The ends of an aluminium crossbar are locked in place by two M5 screws each, loosened and tightened whenever the machine is set for another phone. Threads cut in the bar itself would wear out. Design a part that gives the bar's end lasting threads.

- Bar: 18 mm square, with a 14 mm bore, 27 mm deep, in its end.
- The screws enter from two opposite faces, on one line 7.5 mm from the bar's end. Their tips stop 2 mm short of the bar's centre.
- Each is of stainless steel, and is tightened to 4 N m, about 4 kN of pull.
- The part must neither turn nor creep out when the screws are removed. The bar may be cross-drilled for this.
- Nothing may stand out of the bar's faces or end.
- 40 a year, indoors.

Both screws share one line, so a single thread straight through a round plug serves them.

The plug is turned from aluminium bronze CuAl10Ni5Fe4, which needs no coating indoors. It is 13.9 mm across and 26 mm long, with 0.5 mm chamfers to start it in the 14 mm bore.

The stainless screws rule out a stainless plug: stainless on stainless, tightened again and again under 4 kN, is prone to gall and seize. Stainless on aluminium bronze resists galling well.

The M5 thread crosses it 7.5 mm from one end. With tips 2 mm short of the centre, each screw has 5 mm of thread: 4 kN / (π × 5 × 5 mm²) = 51 MPa in shear. The bronze yields at about 300 MPa in tension, so at about 170 in shear.

Two 3 mm cross holes, 13.5 and 21 mm from the same end, take spring pins through bar and plug. They keep the plug from turning and from creeping out. They run square to the screws, and 2 mm of bronze remains between the thread and the nearer pin.

CAD program (FreeCAD, mm):

```python
"""Bar insert, of aluminium bronze: stainless screws can seize in a stainless thread."""

import FreeCAD as App
import Part
from FreeCAD import Vector

RIGHT = Vector(1, 0, 0)
REAR = Vector(0, 1, 0)
LEAD_IN = 0.5
STATIONS, STATION_PITCH, FIRST_STATION_X = 3, 274, 284
STATION_X = [FIRST_STATION_X - k * STATION_PITCH for k in range(STATIONS)]
MIDDLE_X = sum(STATION_X) / STATIONS
ARM_T = 25
CHANNEL_DEPTH = 19
LOCK_DEPTH = 11
UPRIGHT_X, ARM_GAP = 478, 7
ARM_BACK_X = UPRIGHT_X - ARM_GAP
BAR_L = 2 * (ARM_BACK_X - ARM_T + CHANNEL_DEPTH - 0.5 - MIDDLE_X)
LOCK_X = ARM_BACK_X - ARM_T + LOCK_DEPTH - MIDDLE_X
INSERT_D = 14
INSERT_L = 26
INSERT_PLAY = 0.1
BAR_PIN_D = 3
INSERT_LOCK = BAR_L / 2 - LOCK_X
INSERT_PINS = (INSERT_LOCK + 6, INSERT_LOCK + 13.5)


def bore(way, point, d, depth):
    return Part.makeCylinder(d / 2, depth, point, way * -1)


def round_bar(d, z0, z1):
    return Part.makeCylinder(d / 2, z1 - z0, Vector(0, 0, z0))


bar_insert = round_bar(INSERT_D - INSERT_PLAY, 0, INSERT_L)
bar_insert = bar_insert.makeChamfer(LEAD_IN, [e for e in bar_insert.Edges if isinstance(e.Curve, Part.Circle)])
bar_insert = bar_insert.cut(bore(RIGHT, Vector(INSERT_D / 2, 0, INSERT_LOCK), 5, INSERT_D))
for z in INSERT_PINS:
    bar_insert = bar_insert.cut(bore(REAR, Vector(0, INSERT_D / 2, z), BAR_PIN_D, INSERT_D))

result = bar_insert
Part.show(result)
```
